Between shoulder and elbow of a desktop robot arm, this part joins two metal brackets whose faces are parallel and 80.5 mm apart. Both brackets have an M2.5 pattern on 24 × 12 mm about the common centre line, plain holes at the shoulder end and tapped ones at the elbow end, and two free 2.2 mm holes at 45° and 225° on a 16 mm circle. The long side of the pattern lies along the pitch axis. The elbow bracket goes on first, and its screws are driven from the shoulder end with a straight driver of 3 mm shank. A lead of three 1.3 mm wires should run protected along the part; its plug, 4.4 × 9.5 mm, is already fitted. The load is 4.1 N·m of bending about the pitch axis, the stall torque of the shoulder servo, indoors. Students carry the arm, so its limbs must stay light. 2,000 a year.

A light, hollow beam with flanges suits moulding, here in PA6-GF30. The section is a cross, 30 mm wide along the pitch axis and 20 mm deep. The depth takes the bending. Beside the cable windows its second moment is about 3,800 mm⁴, so the stress is 4,100 × 10 / 3,800 = 11 MPa, which is low for this nylon.

The cross leaves its four corners open, and there the screws sit. At the shoulder end each nut lies 0.1 mm from the wing and can't turn. The shoulder flange has 3.2 mm holes, so the driver passes through them to the elbow screws; the elbow flange has 2.7 mm holes.

The hollow carries the lead. Windows of 5.2 × 11.5 mm on both sides at each end pass the plug. The hollow is formed by a slide from each end, with 0.6° of draft, so the walls are thickest in the middle. Two moulded dowels on each end face locate the brackets before any screw is tight.

The part in CadQuery (millimetres):

```python
"""Long link."""

import math
import cadquery as cq

UPPER_ARM = 128
M2_CLEAR = 2.2
M25_CLEAR = 2.7
PIP_D, PIP_H = M2_CLEAR - 0.05, 1.3  # moulded dowels
DRAFT, LEAD_IN = 0.6, 0.3
SLOPE = math.tan(math.radians(DRAFT))
CORNER_X = 11
SEAM = 0.2
HORN_CIRCLE = 16
HORN_HOLES = [(HORN_CIRCLE / 2 * math.cos(a * math.pi / 4), HORN_CIRCLE / 2 * math.sin(a * math.pi / 4)) for a in range(8)]
LINK_PIPS = HORN_HOLES[1::4]
SIDE_HOLE_Z = 8.5
HINGE_BACK = 28
LONG_LINK = UPPER_ARM - HINGE_BACK - SIDE_HOLE_Z - CORNER_X
LINK_W, LINK_D, LINK_FLANGE, LINK_CORNER = 30, 20, 3, 1.5
LINK_CROSS = [(4.3, LINK_D / 2), (5.8, 3.4), (LINK_W / 2, 3.4)]
LINK_HOLLOW, LINK_HOLLOW_R = [(3, 8.5), (4.4, 2.55), (13.2, 2.55)], 1.2
LINK_WINDOW_W, LINK_WINDOW_L, LINK_SEAM_X, LINK_SEAM_W = 5.2, 11.5, 12.7, 0.6
DRIVER_HOLE = 3.2  # a straight driver with a 3 mm shank reaches the tip screws through the root flange
LINK_HOLES = [(sx * 12, sy * 6) for sx in (-1, 1) for sy in (-1, 1)]


def mirrored(quarter):
    """The whole outline of a section that is symmetric both ways, from its first quarter."""
    half = quarter + [(x, -y) for x, y in reversed(quarter)]
    return [(-x, y) for x, y in half] + half[::-1]


def link_core(length, screw_hole):
    """The room inside one half of a link: the cable's way, the two windows, which pass a bus plug, and the screw holes."""
    # Two opposite outer corners of the cable's way stay sharp
    hollow = (
        cq.Workplane("XY")
        .polyline(mirrored(LINK_HOLLOW))
        .close()
        .extrude(length / 2, taper=DRAFT)
        .edges()
        .filter(lambda e: 0.01 < e.Center().z < length / 2 - 0.01)
        .filter(lambda e: abs(e.Center().y) < LINK_D / 4 or e.Center().x * e.Center().y < 0)
        .fillet(LINK_HOLLOW_R)
    )
    windows = cq.Workplane("XY").rect(LINK_W + 4, LINK_WINDOW_W).extrude(LINK_WINDOW_L, taper=DRAFT)
    holes = cq.Workplane("XY").pushPoints(LINK_HOLES).circle(screw_hole / 2).extrude(LINK_FLANGE + 0.5)
    return hollow.union(windows).union(holes)


def link_cores(length):
    """The root's core and the tip's."""
    tip = link_core(length, M25_CLEAR).mirror("XY", (0, 0, length / 2))
    return [link_core(length, DRIVER_HOLE), tip]


length = LONG_LINK

beam = (
    cq.Workplane("XY")
    .polyline(mirrored(LINK_CROSS))
    .close()
    .extrude(length / 2)
    .edges("|Z")
    .filter(lambda e: abs(e.Center().y) < LINK_D / 4)
    .fillet(2)
    .edges("|Z")
    .filter(lambda e: abs(e.Center().y) > LINK_D / 2 - 0.01)
    .fillet(1)
)

# A seam runs along each wing, between the windows
seams = (
    cq.Workplane("XY", origin=(0, 0, LINK_WINDOW_L))
    .rarray(2 * LINK_SEAM_X, 2 * LINK_CROSS[-1][1], 2, 2)
    .ellipse(LINK_SEAM_W / 2, SEAM)
    .extrude(length / 2)
)

flange_outline = (
    cq.Workplane("XY")
    .polyline(mirrored([(LINK_W / 2 - LINK_CORNER, LINK_D / 2), (LINK_W / 2, LINK_D / 2 - LINK_CORNER)]))
    .close()
    .extrude(2 * LINK_FLANGE)
)
flange = (
    cq.Workplane("XZ")
    .moveTo(-LINK_W / 2, -1)
    .rect(LINK_W, 1 + LINK_FLANGE + LINK_HOLES[-1][1] * SLOPE, centered=False)
    .extrude(LINK_D / 2, taper=DRAFT)
    .mirror("XZ", union=True)
    .intersect(flange_outline)
)

# Two pips at each end locate and clock the brackets
pips = (
    cq.Workplane("XY")
    .pushPoints(LINK_PIPS)
    .circle(PIP_D / 2)
    .extrude(-PIP_H)
    .faces("<Z")
    .edges()
    .chamfer(LEAD_IN)
)

beam = beam.cut(seams).union(flange).union(pips).mirror("XY", (0, 0, length / 2), union=True)
for core in link_cores(length):
    beam = beam.cut(core)

result = beam
```
